- This part closes the front of the flat case of an ultra-high-vacuum gate valve. The gate mechanism slides behind it.
- Datum: the bore axis. The side bars' facing edges stand 64 mm to its left and right. The case's underside is 76 mm below it, and the top flange's underside 206 mm above.
- The inner face lies 10.5 mm in front of the case's mid-plane.
- A port flange enters on the bore axis with a round neck 120 mm in diameter.
- Bars and flanges are 304L. Every joint must be helium tight, with no gap that traps gas.
- Load: one atmosphere from outside with vacuum inside, over the full width between the side bars.
- The vacuum goes down to 1 × 10⁻¹⁰ mbar, and the case is baked at 200 °C.
- Make 300 a year.

The wall has to carry one atmosphere across 128 mm and join its neighbours without leaks or gas traps. A flat plate does this, laser cut from 304L, the low-carbon grade that its neighbours are made of and that suits welding.

Thickness comes from bending. Taken as a strip clamped at both side bars, a 3 mm plate sees 0.5 × 0.1 × 128²/3² = 91 MPa. A 2 mm plate would see 205 MPa, above the 170 MPa at which 304L may yield.

The plate is 128 mm wide and 282 mm high, so its side edges butt on the bars. A butt seam can be welded right through, where a lap would leave a gas pocket.

The hole is 120.2 mm, 0.1 mm clear of the flange's neck all round, which is close enough to weld. It leaves only 3.9 mm of plate on each side, so the hole needs support while the side seams are welded.

The model, in FreeCAD:

```python
"""Front wall, lying on its inner face (z = 0): z runs forward along the bore axis, y points up the case."""

import FreeCAD as App
import Part
from FreeCAD import Vector

CASE_H = 282
PORT_Z = 76
WALL = 3
WALL_W = 128
SEAT_SPIGOT = (120, WALL)

neck = SEAT_SPIGOT[0]

wall = Part.makeBox(WALL_W, CASE_H, WALL, Vector(-WALL_W / 2, -PORT_Z, 0))
wall = wall.cut(Part.makeCylinder((neck + 0.2) / 2, WALL))

result = wall
Part.show(result)
```
